Our fixed pyrometer has a round case, closed at the rear by a panel with display, keys and eyepiece. We need the piece that holds this panel.

- Datum is the case tube's rear end face. The panel is 58.6 mm across, and its 2.5 mm thick rim lies on that face, pinned against turning.
- The tube has an M60 x 1 outside thread from 2.5 to 11 mm ahead of the datum, and a 64 mm shoulder at 13 mm. Continue the 64 mm outside.
- Leave the film on the panel, 55.2 mm across, uncovered.
- Stay within 10 mm behind the panel's face, so that fingers reach the eyepiece.
- The panel must be held without play, and come out for repair.
- The air is dusty, up to 60 °C, with splashes. An O-ring between panel and tube does the sealing.
- 600 a year, from a turning and milling shop without moulds.

The panel must be clamped, so this is a threaded ring with an inward lip. It is turned from 6061 aluminium and anodised black, which suits the shop and needs no tooling.

The lip's opening is 56 mm. It clears the 55.2 mm film by 0.4 mm all round and reaches 1.3 mm over the panel's rim. From there the opening flares to about 60 mm at the rear, 6.5 mm behind the panel.

From lip to front end the ring measures 15.1 mm. Panel face and tube shoulder are 2.5 + 13 = 15.5 mm apart, so 0.4 mm stays open at the shoulder. Without that gap the ring could tighten on the shoulder and leave the panel loose.

A relief 3 mm wide ahead of the lip lets the threading tool run out. The wall is 2 mm over the thread. Four grooves, 0.3 mm deep, run round the outside; where one lies over the relief, 1.5 mm of wall remains.

The model, in OpenSCAD:

```openscad
// Bezel. z runs forward from its rear end; the datum, the tube's rear end face, is at z = 9.

$fn = 192;

CASE_D = 64;
PANEL_Y = 6.5;
REAR_SEAM_Y = 22;
GRIP_PITCH = 5;
GRIP_W = 0.6;
GRIP_D = CASE_D - 0.6;
GRIPS = 4;
CASE_M = 60;
BEZEL_L = REAR_SEAM_Y - 0.4;
LIP_D = 56;
MOUTH_D = 59;
OUTER_R = 1.5;
MOUTH_R = 0.8;
REAR_C = 0.3;
LIP_A = atan((MOUTH_D - LIP_D) / 2 / (PANEL_Y - 0.5));  // lip's slope from the axis

function arc(x, z, r, from, to, steps = 16) =
    [for (i = [0 : steps]) let (a = from + (to - from) * i / steps) [x + r * cos(a), z + r * sin(a)]];

module half_section() {
    polygon(concat(
        arc(MOUTH_D / 2 + MOUTH_R * tan((90 - LIP_A) / 2), MOUTH_R, MOUTH_R, 180 + LIP_A, 270),
        arc(CASE_D / 2 - OUTER_R, OUTER_R, OUTER_R, 270, 360),
        [
            [CASE_D / 2, BEZEL_L - REAR_C],
            [CASE_D / 2 - REAR_C, BEZEL_L],
            [CASE_M / 2, BEZEL_L],
            [CASE_M / 2, PANEL_Y],
            [LIP_D / 2, PANEL_Y],
            [LIP_D / 2, PANEL_Y - 0.5]
        ]
    ));
}

module groove(d, start, width, inside = false) {
    translate([inside ? 0 : d / 2, start])
        square([d / 2, width]);
}

rotate_extrude()
    difference() {
        half_section();
        for (i = [0 : GRIPS - 1])
            groove(GRIP_D, REAR_SEAM_Y - GRIP_PITCH * (i + 1) - GRIP_W / 2, GRIP_W);
        groove(CASE_M + 0.4, PANEL_Y, 3, inside = true);
    }
```
